Needed: the core of a penguin robot's two wings, one set a year. A 0.3 mm card skin of the same outline is glued over each face.

Datum, seen from above: the middle of the wheel axle.

- The wings lie level on two wires that reach 111 mm to each side, ending 34 and 78 mm behind the axle. They must hide the wires.
- They surround a tower of circuit boards 61 mm wide, from 20 mm ahead to 30 mm behind. Connector strips pass up through the wings' level, out to 25.4 mm each side, from 15.3 mm ahead to 25.3 mm behind.
- Two push buttons lie 70 mm below, 60 mm behind the axle and 10 mm each side; a hand must reach them from above.
- The robot spins about the datum, within a radius of 180 mm.
- A hand may press 7 N, 110 mm out.

The skins carry the bending, so the core only has to hold them apart and stay light. Rigid foam sheet 4 mm thick puts their middles 4.3 mm apart, about 150 times as stiff as the two skins glued together. A laser cuts any flat outline without a tool.

I make both wings one piece, so that they stay level with each other. Tangent arcs give a span of 272 mm. The farthest point is 162 mm from the datum, inside the spin limit.

A notch 64 mm wide, from 17 mm ahead to 32 mm behind, clears the connector strips and sits just outside the board's sides and back. It opens forward through a 42 mm gap.

A 75 mm hole centred 76 mm behind the axle lets a hand down to the buttons. It leaves two webs of 6.5 mm between the wings, so the wires must carry the load across.

CAD program (CadQuery, mm):

```python
"""Wing."""

import math

import cadquery as cq

WING_T = 4
WING_ROOT = 21
WING_NOTCH = 32
WING_NOTCH_Y = (-17, 32)
WING_EDGE = [(0, 120), (105, 112), (136, 72), (85, -27), (62, -42), (WING_ROOT, -32)]  # ends of tangent arcs
WING_CUT_Y, WING_CUT_D = 76, 75


def wing_half():
    front, back = WING_NOTCH_Y
    (_, top), (x, y) = WING_EDGE[:2]
    # the first arc leaves the centre line square to it
    radius = (x**2 + (top - y) ** 2) / (2 * (top - y))
    angle = math.asin(x / radius) / 2
    middle = (radius * math.sin(angle), top - radius * (1 - math.cos(angle)))

    outline = cq.Workplane("XY").moveTo(0, top).threePointArc(middle, (x, y))
    for end in WING_EDGE[2:]:
        outline = outline.tangentArcPoint(end, relative=False)
    return (
        outline.lineTo(WING_ROOT, front)
        .lineTo(WING_NOTCH, front)
        .lineTo(WING_NOTCH, back)
        .lineTo(0, back)
        .close()
        .extrude(WING_T)
    )


result = (
    wing_half()
    .mirror("YZ", union=True)
    .faces(">Z")
    .workplane(origin=(0, WING_CUT_Y, WING_T))
    .hole(WING_CUT_D)
)
```
